- Keeps walls off one propeller of a 68 g indoor drone, and is one of its four feet.
- Datum: rotor axis at the floor; mm.
- It goes on from below over a motor sleeve, radius 4.80 at height 17.2, widening upward by 1° a side. The sleeve's wall is split into fingers, which this part must hold closed on the motor.
- The arm's underside is at 22.5. A socket in it, 2.3 x 2.8 and 1.4 deep, lies 7.2 outboard and sets the heading.
- On the inboard side the sleeve has a ledge at 21.2, 3.8 wide, its middle 5° to either side.
- Propeller: radius 29, blades between heights 7 and 11.
- Outer limit: 42 from the axis.
- Foot load: 0.17 at rest, about 1.3 in a hard landing, in newtons. Wall bumps are frequent.
- It must pull off by hand.
- 120,000 a year, one form for all four corners.

This part is hit all the time, so it should bend and return. Unfilled PA6 does that, injection moulded in one piece.

The collar is 0.09 mm tighter than the sleeve across the diameter, so it squeezes the fingers as it seats. A taper alone could shake loose. A 0.65 mm tongue therefore snaps over the ledge, and its barb slopes 22° underneath, so a firm pull releases it. The propeller must come off first, since the closed collar cannot pass its blades. At 2.6 mm wide the tongue fits the ledge with the 5° offset to either side, which lets one mould serve all corners. A key in the arm's socket stops turning.

The spoke slims from nearly 5 mm deep at the collar to 2.5 mm at mid-length, as the bending moment falls. It passes over the blades, then turns down into a 3.7 mm wide foot. The 2 mm bar crosses the leg at height 5.8, with its outer face 39.5 mm from the axis, and bows back to ball ends.

The part in build123d (millimetres):

```python
"""Guard."""

import functools
import math
from build123d import *

UP = (Align.CENTER, Align.CENTER, Align.MIN)
FAR = 70  # reach of trimming cuts
DRAFT = 1
RIB_DRAFT = 0.6
PAD_Z = 22.5
SLEEVE_R = 4.8
CATCH_Z = 21.2  # height of the sleeve's ledge, over which the barb snaps
KEY_R = 7.2
KEY_L = 2.1
KEY_W = 2.6
KEY_H = 1.1
COLLAR_R, COLLAR_Z, COLLAR_TOP = 6.3, 17.2, PAD_Z - 0.1
COLLAR_GRIP = 0.045  # on the radius of the sleeve's taper
TONGUE_R, TONGUE_T, TONGUE_W, TONGUE_ROOT, TONGUE_BARB, TONGUE_NOTCH = 4.95, 0.65, 2.6, 18.2, 0.5, 3.8  # snaps over the sleeve's ledge
SPINE_LINE, SPINE_KNEE = [(4.6, 18.1), (26, 14.6), (37.1, 13.4), (37.8, 0.8)], 3  # the spine's widest line, as reach and height
SPINE_SIZES = [(0, 2.9, 4.2), (0.06, 1.95, 4), (0.12, 1.65, 3.8), (0.3, 1.5, 2.9), (0.52, 1.3, 1.9), (0.73, 1.15, 1.9), (0.87, 1.25, 2.2), (1, 0.9, 1.5)]  # share of its length, half width, depth
SPINE_BELLY, SPINE_STEPS = 0.6, 32
BAR_X, BAR_Z, BAR_D, BAR_BOW, BAR_SPAN, BAR_TIP_D = 38.5, 5.8, 2, 50, 21.2, 2.3
FOOT_W, FOOT_T, FOOT_WEB = 3.7, 1.6, 3.2


def both_sides(points):
    """A half outline and its mirror image in y, as one anticlockwise loop."""
    return [*[(x, -y) for x, y in points if y], *reversed(points)]


def prism(plane, outline, reach=FAR):
    """An outline drawn out to both sides of its plane."""
    with BuildPart() as body:
        with BuildSketch(plane):
            Polygon(*outline, align=None)
        extrude(amount=reach, both=True)
    return body.part


def frustum(levels):
    """A tapered block through rectangles (z, x0, x1, y0, y1)."""
    with BuildPart() as body:
        for z, x0, x1, y0, y1 in levels:
            with BuildSketch(Plane.XY.offset(z)):
                with Locations(((x0 + x1) / 2, (y0 + y1) / 2)):
                    Rectangle(x1 - x0, y1 - y0)
        loft(ruled=True)
    return body.part


def lean(height, angle=RIB_DRAFT):
    return height * math.tan(math.radians(angle))


def sleeve_r(z):
    return SLEEVE_R + lean(z - COLLAR_Z, DRAFT)


def egg(plane, half, over, under, n=2.4):
    """A rounded section, widest along the plane's x axis."""
    turns = [math.radians(a) for a in range(-90, 270, 20)]
    full = lambda v: math.copysign(abs(v) ** (2 / n), v)
    points = [plane.from_local_coords((half * full(math.cos(t)), (over if math.sin(t) > 0 else under) * full(math.sin(t)))) for t in turns]
    return Face(Wire(Edge.make_spline(points, periodic=True, parameters=list(range(len(points) + 1)))))


def spine_line():
    with BuildLine(Plane.XZ) as line:
        FilletPolyline(*SPINE_LINE, radius=SPINE_KNEE)
    return line.wire()


def spine():
    """Spoke and leg in one sweep, which slims from the collar to the foot."""
    line, sections = spine_line(), []
    for share in (k / SPINE_STEPS for k in range(SPINE_STEPS + 1)):
        a, b = next(pair for pair in zip(SPINE_SIZES, SPINE_SIZES[1:]) if share <= pair[1][0])
        half, depth = (u + (v - u) * (share - a[0]) / (b[0] - a[0]) for u, v in zip(a[1:], b[1:]))
        sections.append(egg(Plane(line @ share, x_dir=(0, 1, 0), z_dir=line % share), half, depth, SPINE_BELLY))
    with BuildPart() as body:
        loft(sections)
    return body.part


def collar_bore():
    """The taper that seats on the sleeve, with its lead-in."""
    with BuildPart() as bore:
        with BuildSketch(Plane.XZ):
            low, high = (sleeve_r(z) - COLLAR_GRIP for z in (COLLAR_Z, COLLAR_TOP - 0.5))
            Polygon((0, COLLAR_Z), (low, COLLAR_Z), (high, COLLAR_TOP - 0.5), (high + 0.3, COLLAR_TOP), (0, COLLAR_TOP), align=None)
        revolve(axis=Axis.Z)
    return bore.part


def on_tongue(outline):
    """A side outline, as reach inboard and height, cut to the tongue's tapering width."""
    half = TONGUE_W / 2
    with BuildPart() as body:
        add(prism(Plane.XZ, [(-r, z) for r, z in outline]))
        add(frustum([(COLLAR_Z, -FAR, 0, -half, half), (COLLAR_TOP, -FAR, 0, 0.3 - half, half - 0.3)]), mode=Mode.INTERSECT)
    return body.part


BARB_HEEL, BARB_TIP = (TONGUE_R, CATCH_Z + 0.1), (TONGUE_R - TONGUE_BARB, CATCH_Z + 0.3)


def under_barb():
    """The relief below the barb, through which the core reaches it."""
    return on_tongue([(TONGUE_R + 0.07, COLLAR_Z), BARB_HEEL, BARB_TIP, (TONGUE_R - 1.3, BARB_TIP[1]), (TONGUE_R - 1.6, COLLAR_Z)])


@functools.cache
def make_guard():
    sweep_angle = math.asin(BAR_SPAN / BAR_BOW)
    tip = (BAR_X - BAR_BOW * (1 - math.cos(sweep_angle)), BAR_SPAN)
    inner, outer, neck = BAR_X - FOOT_T / 2, BAR_X + FOOT_T / 2, BAR_Z + 4.5
    with BuildPart() as web:
        with BuildSketch(Plane.YZ.offset(inner)) as cross:
            Polygon((0.15 - FOOT_W / 2, 0), (FOOT_W / 2 - 0.15, 0), (FOOT_W / 2, BAR_Z), (1.2, BAR_Z), (0.8, neck), (-0.8, neck), (-1.2, BAR_Z), (-FOOT_W / 2, BAR_Z), align=None)
            with Locations((0, BAR_Z)):
                Rectangle(FOOT_W + 2 * FOOT_WEB + 0.6, BAR_D / 2)
            fillet([v for v in cross.vertices() if abs(v.X) < FOOT_W and abs(v.Y - BAR_Z) < BAR_D / 2], FOOT_WEB)
            fillet(cross.vertices().group_by(Axis.Y)[0], 1)
        extrude(amount=FOOT_T, dir=(1, 0, 0))
        add(prism(Plane.XZ, [(inner + 0.2, 0), (outer - 0.3, 0), (outer - 0.2, BAR_Z), (outer - 0.6, neck), (inner + 0.1, neck), (inner + 0.05, BAR_Z)]), mode=Mode.INTERSECT)
    with BuildPart() as guard:
        with BuildSketch(Plane.YZ):
            Polygon((0, COLLAR_Z), (COLLAR_R - 0.4, COLLAR_Z), (COLLAR_R, COLLAR_Z + 0.4), (COLLAR_R - 0.1, COLLAR_TOP), (0, COLLAR_TOP), align=None)
        revolve(axis=Axis.Z)
        add(spine())
        with BuildLine() as bow:
            ThreePointArc((*tip, BAR_Z), (BAR_X, 0, BAR_Z), (tip[0], -tip[1], BAR_Z))
        with BuildSketch(Plane(bow.line @ 0, x_dir=(0, 0, 1), z_dir=bow.line % 0)):
            Circle(BAR_D / 2)
        sweep(path=bow.line)
        with Locations(*[(*end, BAR_Z) for end in both_sides([tip])]):
            Sphere(BAR_TIP_D / 2)
        add(web.part)
        # the key on its pedestal, and the snap tongue in a notch of the collar
        half, end = KEY_W / 2, KEY_R + KEY_L / 2
        add(frustum([(SPINE_LINE[0][1], COLLAR_R - 1, end + 0.1, -half - 0.1, half + 0.1), (COLLAR_TOP, COLLAR_R - 1, end, -half, half)]))
        with Locations((KEY_R, 0, COLLAR_TOP)):
            Box(KEY_L, KEY_W, KEY_H, align=UP)
        chamfer(guard.edges().group_by(Axis.Z)[-1], 0.3)
        add(collar_bore(), mode=Mode.SUBTRACT)
        half, back = TONGUE_NOTCH / 2, TONGUE_R + TONGUE_T
        add(frustum([(TONGUE_ROOT, -FAR, 0, -half, half), (COLLAR_TOP, -FAR, 0, -half - 0.1, half + 0.1)]), mode=Mode.SUBTRACT)
        add(on_tongue([(TONGUE_R, TONGUE_ROOT), BARB_HEEL, BARB_TIP, (BARB_TIP[0], BARB_TIP[1] + 0.1), (TONGUE_R, COLLAR_TOP), (back, COLLAR_TOP), (back + 0.08, TONGUE_ROOT)]))
        add(under_barb(), mode=Mode.SUBTRACT)
    return guard.part


result = make_guard()
```
